Our breaker's truck rolls on two rails in the cubicle and on the bare floor outside it. It needs four wheels, 6000 a year.

Each wheel turns on a fixed stub between the truck's side wall and a 24 mm round head, 20 mm apart, and needs about 0.3 mm of play at either side. A plain bush, 16 mm outside and 15 mm long, is pressed into it.

The stub's axis runs 20 mm above the rail. The rail lies under the outer part of the wheel, and the wheel must guide itself along the rail's inner edge. An earth strip under the truck hangs 21 mm below the axis; it must not drag when the truck stands on the floor.

The truck weighs up to 115 kg, which may rest on two wheels. It is rolled rarely and slowly, in dust and sometimes condensation.

Rail and floor ask for two diameters. The tread is 40 mm across, which sets the axis 20 mm above the rail. The flange on the truck's side is 46 mm across: it guides the wheel along the rail's edge, and on the floor it carries the truck. The earth strip then clears the floor by 23 - 21 = 2 mm; on the treads alone it would drag.

The wheel is turned from free-cutting steel and zinc plated. As solid metal it needs no tyre for the 115 x 9.81 / 2 = 564 N that may rest on it.

It is 19.4 mm wide, which leaves 0.6 mm of play in the 20 mm gap. A hub face 24 mm across stands 2 mm proud toward the truck, so the hub rubs on the wall and the flange does not. The flange is 3 mm thick with rounded edges. The 16 mm bore has a lead-in at its outer end for pressing in the bush.

The model, in CadQuery:

```python
"""Wheel."""

import cadquery as cq

WHEEL_Z = 23
TREAD_R = 20
AXLE_L = 20
WHEEL_BUSH = (14, 16, 15)


wide, bore = AXLE_L - 0.6, WHEEL_BUSH[1] / 2

result = (
    cq.Workplane("XZ")
    .polyline([(bore, 0), (12, 0), (12, 2), (WHEEL_Z, 2), (WHEEL_Z, 5), (TREAD_R, 6), (TREAD_R, wide - 1), (TREAD_R - 1, wide), (bore + 0.5, wide), (bore, wide - 1)])
    .close()
    .revolve(360, (0, 0, 0), (0, 1, 0))
    .edges(cq.selectors.RadiusNthSelector(-1))
    .fillet(1)
)
```
